This cover keeps the spray of a spinning jet bar under a cleaning robot. Origin: the bar's axis at floor level; y runs to the rear.

- Frame rails, 50 mm wide at x = ±100, lie on top at height 128.8 mm.
- A steel plate, 222 x 334 mm, centred at y = −5, is clamped beneath.
- Steel rings in the cover take all clamping but that of the M4 clips: one 52 mm across on the axis, and 15 mm ones at (±100, −162), (±100, 138) and (±34, ±111 ± 34).
- Lugs 33 x 3 mm pass at x = 0, y = ±111 ± 11.5. M4 cable clips sit at x = 58, y = −165, −50 and 65.
- A brush ring, 523 mm outside, fits up into the rim. Its spigot is 517.4 mm at height 41.7 and leans in 3° up to 57. Ten screws at height 50, every 36° from −15°.
- The bar sweeps radius 236 mm, up to height 69.

Hot spray, knocks; 100 a year.

At 100 a year an injection mould over half a metre wide never pays, so I vacuum-form ABS over one tool and rout the openings. The walls lean 3°, matching the brush ring and releasing the tool, and the top edge has a 16 mm radius.

I want 3 mm of finished wall. Forming stretches the sheet to about 1.6 times its area, so it starts at about 5 mm. That gives 3 mm only on average: the top touches the tool first and stays thicker, and the walls come out thinner. So the hot sheet is blown into a bubble before the tool goes in, which evens it, and the router skims the top of the seat to 3 mm. Left thicker, the plastic there would take the clamp instead of the steel rings.

The middle, 242 x 352 mm, is raised 3 mm as a flat seat: rails above, steel plate beneath. Plastic creeps under bolts, so the openings are 0.5 to 1 mm wider than the steel rings, which are as thick as the wall and take the clamp.

A thin flat top would drum. Flutes 6.5 mm deep at the sides, with ribs between them, and 10.5 mm shelves at front and rear stiffen it. All of it stays clear of the bar. Very hot water comes near the softening range of ABS, so that needs a trial.

The model, in build123d:

```python
"""Deck."""

import functools
import math
from build123d import *

UP = (Align.CENTER, Align.CENTER, Align.MIN)
CLEAR = {3: 3.4, 4: 4.5, 5: 5.5, 6: 6.6, 8: 9}
AXLE_Z = 76.2
FRONT_Y = -322
REAR_Y = 298
GEARBOX_W = 42
SHIM_T = 1.6
BAR_T = 10
RAIL_X = 100
RAIL_Y = (FRONT_Y + REAR_Y) / 2
CROSS_BAR_Z = AXLE_Z + GEARBOX_W / 2 + SHIM_T
RAIL_Z = CROSS_BAR_Z + 3 * BAR_T
DECK_BOLT_Y = (RAIL_Y - 150, RAIL_Y + 150)
DECK_R, DECK_RIM_Z, DECK_EDGE_R, DECK_DRAFT, DECK_WALL = 262, 42, 16, 3, 3
PAD_W, PAD_L, PAD_H, PAD_CORNER, PAD_SLOPE, PAD_BLEND = 242, 352, 3, 20, 45, 8  # the raised middle, which the rails lie on, measured over its top
DECK_TOP_Z, DECK_UNDER_Z = RAIL_Z - PAD_H, RAIL_Z - DECK_WALL
RECESS_X, RECESS_Y, RECESS_DEEP, RIB_X, RIB_Y, FLUTE_Z, FLANK = 139, 98, (7, 6), 166, (17, 66), 66, 14  # deep: in the top, in the wall, here and for the shelf counted from 0.5 outside the deck's face; the niche's depth adds to the shelf's
SHELF_Y, SHELF_DEEP, NICHE_X, NICHE_Y, NICHE_DEEP = 186, (11, 5), 18, 212, (6, 5)
DECK_SLEEVE_HOLE = 15.5
CLEVIS_Y = 111
CLEVIS_BOLT = 34
CLEVIS_T = 3
LUG_GAP = 20
DECK_SLOT = (40, 6)
BRUSH_SCREWS = 10
BRUSH_SCREW_Z = 50
BRUSH_SCREW_START = -15
CLIP_SCREW_X = 58
CLIP_Y = (-165, -50, 65)
HEAD_D = 52
HEAD_HOLE = HEAD_D + 1


def polar(r, degrees):
    return (r * math.cos(math.radians(degrees)), r * math.sin(math.radians(degrees)))


DECK_SLOPE = math.radians(DECK_DRAFT)
DECK_EDGE_Z = DECK_TOP_Z - DECK_EDGE_R
DECK_FLAT_R = DECK_R - (DECK_EDGE_Z - DECK_RIM_Z) * math.tan(DECK_SLOPE) - DECK_EDGE_R / math.cos(DECK_SLOPE)
CLEVIS_BOLTS = [(x, end * CLEVIS_Y + y) for end in (-1, 1) for x in (-CLEVIS_BOLT, CLEVIS_BOLT) for y in (-CLEVIS_BOLT, CLEVIS_BOLT)]
LUG_SLOTS = [(0, end * CLEVIS_Y + side * (LUG_GAP + CLEVIS_T) / 2) for end in (-1, 1) for side in (-1, 1)]
DECK_BOLTS = [(x, y) for x in (-RAIL_X, RAIL_X) for y in DECK_BOLT_Y]
CLIP_SCREWS = [(CLIP_SCREW_X, y) for y in CLIP_Y]
BRUSH_SCREW_R = DECK_R - (BRUSH_SCREW_Z - DECK_RIM_Z) * math.tan(DECK_SLOPE)
BRUSH_SCREW_PLACES = [Rot(0, 0, BRUSH_SCREW_START + 360 * k / BRUSH_SCREWS) * Pos(BRUSH_SCREW_R, 0, BRUSH_SCREW_Z) * Rot(0, 90 - DECK_DRAFT, 0) for k in range(BRUSH_SCREWS)]


def flank(value, middle, width=FLANK):
    """Rises from 0 to 1 in an S, over width about middle."""
    t = min(max((value - middle) / width + 0.5, 0), 1)
    return t * t * (3 - 2 * t)


def side_recess(x, y, z):
    """Depth in the top and in the wall of the three flutes on each side, with the two ribs between them."""
    rib = flank(x, RIB_X, 18) * flank(abs(y), RIB_Y[0]) * (1 - flank(abs(y), RIB_Y[1]))
    share = flank(x, RECESS_X, 16) * (1 - flank(abs(y), RECESS_Y)) * flank(z, FLUTE_Z) * (1 - rib)
    return [share * deep for deep in RECESS_DEEP]


def end_recess(y, x, z):
    """The same for the shelf at the front and rear, with the niche in its middle."""
    shelf = flank(y, SHELF_Y, 20) * flank(z, FLUTE_Z)
    niche = (1 - flank(abs(x), NICHE_X)) * flank(y, NICHE_Y, 16) * flank(z, FLUTE_Z + FLANK)
    return [shelf * a + niche * b for a, b in zip(SHELF_DEEP, NICHE_DEEP)]


def recess_point(recess, angle, run):
    """The recess's floor at that angle, run mm past the start of the deck's rounded edge. Where it has no depth it lies just outside the deck."""
    turn = min(max(run / DECK_EDGE_R, 0), math.pi / 2 - DECK_SLOPE)
    down = max(run - turn * DECK_EDGE_R, 0)
    r = DECK_FLAT_R + min(run, 0) + DECK_EDGE_R * math.sin(turn) + down * math.sin(DECK_SLOPE)
    z = DECK_EDGE_Z + DECK_EDGE_R * math.cos(turn) - down * math.cos(DECK_SLOPE)
    top, wall = recess(*polar(r, angle), z)
    return Vector(*polar(r + 0.5 * math.sin(turn) - wall * flank(run, -20, 40), angle), z + 0.5 * math.cos(turn) - top * (1 - flank(run, 45, 40)))


def recess_body(recess, half_angle, start_r, wall):
    """What a recess takes out of the deck, lofted through upright sections; with wall, out of the room inside it."""
    sections, runs = [], range(round(start_r - DECK_FLAT_R), 84, 4)
    for angle in range(-half_angle, half_angle + 1):
        at = lambda turn, run: recess_point(recess, angle + turn, run)
        floor = [at(0, s) - (at(0, s + 1) - at(0, s - 1)).cross(at(0.2, s) - at(-0.2, s)).normalized() * wall for s in runs]
        outer, inner, over = polar(DECK_R + 20, angle), polar(start_r, angle), DECK_TOP_Z + 15
        back = [floor[-1], (*outer, floor[-1].Z), (*outer, over), (*inner, over), floor[0]]
        sections.append(Wire([Edge.make_spline(floor, parameters=list(range(len(floor)))), *map(Edge.make_line, back, back[1:])]))
    return Solid.make_loft(sections)


@functools.cache
def deck_form(wall):
    """The deck as one solid: its outside, or with wall the room inside it, which is also the forming tool."""
    rim, high = DECK_R - wall / math.cos(DECK_SLOPE), DECK_TOP_Z - wall - DECK_RIM_Z
    sides, ends = recess_body(side_recess, 42, 124, wall), recess_body(end_recess, 50, 172, wall)
    with BuildPart() as form:
        with Locations((0, 0, DECK_RIM_Z)):
            Cone(rim, rim - high * math.tan(DECK_SLOPE), high, rotation=(0, 0, 37), align=UP)
        fillet(form.edges().filter_by(GeomType.CIRCLE).sort_by(Axis.Z)[-1], DECK_EDGE_R - wall)
        for turn, cut in ((0, sides), (180, sides), (90, ends), (270, ends)):
            add(cut, rotation=(0, 0, turn), mode=Mode.SUBTRACT)
        with BuildPart():  # the raised middle
            out = 2 * PAD_H * math.tan(math.radians(PAD_SLOPE)) - wall * math.tan(math.radians(45 - PAD_SLOPE / 2))
            with BuildSketch(Plane.XY.offset(RAIL_Z - wall - 2 * PAD_H)):
                RectangleRounded(PAD_W + 2 * out, PAD_L + 2 * out, PAD_CORNER + out)
            extrude(amount=2 * PAD_H, taper=PAD_SLOPE)
            fillet(edges().group_by(Axis.Z)[-1], PAD_BLEND - wall)
    return form.part


def deck_openings(z, head, deck_bolt, clevis_bolt, slot):
    """Holes for the steel rings on the axis (head), at the rails (deck_bolt) and beside the lugs (clevis_bolt), holes for the cable clips, and slots for the lugs."""
    with BuildSketch(Plane.XY.offset(z)) as holes:
        for places, d in (([(0, 0)], head), (DECK_BOLTS, deck_bolt), (CLEVIS_BOLTS, clevis_bolt), (CLIP_SCREWS, CLEAR[4])):
            with Locations(*places):
                Circle(d / 2)
        with Locations(*LUG_SLOTS):
            SlotOverall(*slot)
    return holes.sketch


with BuildPart() as deck:
    add(deck_form(0))
    add(deck_form(DECK_WALL), mode=Mode.SUBTRACT)
    extrude(deck_openings(DECK_UNDER_Z - 1, HEAD_HOLE, DECK_SLEEVE_HOLE, DECK_SLEEVE_HOLE, DECK_SLOT), DECK_WALL + 2, mode=Mode.SUBTRACT)
    with Locations(*BRUSH_SCREW_PLACES):
        Cylinder(CLEAR[5] / 2, 3 * DECK_WALL, mode=Mode.SUBTRACT)

result = deck.part
```
